- Job: brings current to the faces of the piezo rings that it touches in a 35 kHz transducer. Four sit in the stack, alternating live and return.
- Datum: the stack's axis and the electrode's lower face.
- Piezo rings above and below: 25 mm outside, 10 mm bore, 3 mm thick. The top electrode has a steel mass of 25 mm above it instead.
- An insulating sleeve of 9.9 mm runs through the middle.
- The next electrode, of opposite polarity, lies 3.3 mm higher and is also 25 mm across.
- Earthed barrel around the stack, lined with film to a bore of 31.2 mm.
- A wire has to be soldered on beside the stack, running along it.
- 800 V and 2 A; squeezed with about 14 kN; vibrates with the stack.
- 4,000 a year.

The electrode must cover the whole ceramic face and add almost nothing to the vibrating length. It is a flat ring of phosphor bronze foil, 0.3 mm thick, 25 mm outside and 10 mm inside. Bronze conducts, solders well and stands vibration. At 14 kN the ring sees about 34 MPa.

The wire needs a place outside the stack, so a tab 3 mm wide runs out to a radius of 14 mm and is folded up along the axis. That leaves about 1.5 mm to the film in the barrel.

The tab is only 1.9 mm high. The next electrode has the opposite polarity, and this height keeps about 1.8 mm of air between its rim and the tab.

The blank is laser-cut from strip and the tab folded on an inside radius of 0.6 mm, twice the foil's thickness, so it does not crack. Tumbling takes off burrs that would mark the ceramic's silver.

The model, in CadQuery:

```python
"""Electrode."""

import cadquery as cq

STACK_D = 25
CERAMIC_BORE = 10
FOIL, TAB_W, TAB_R, TAB_UP, TAB_BEND = 0.3, 3, 14, 1.9, 0.6

root = STACK_D / 2 - 1
tab = (
    cq.Workplane("XZ")
    .moveTo(root, 0)
    .lineTo(TAB_R - FOIL - TAB_BEND, 0)
    .tangentArcPoint((TAB_R, FOIL + TAB_BEND), relative=False)
    .lineTo(TAB_R, TAB_UP)
    .lineTo(TAB_R - FOIL, TAB_UP)
    .lineTo(TAB_R - FOIL, FOIL + TAB_BEND)
    .tangentArcPoint((TAB_R - FOIL - TAB_BEND, FOIL), relative=False)
    .lineTo(root, FOIL)
    .close()
    .extrude(TAB_W / 2, both=True)
)
electrode = (
    cq.Workplane("XY")
    .circle(STACK_D / 2)
    .circle(CERAMIC_BORE / 2)
    .extrude(FOIL)
    .union(tab)
)

result = electrode
```
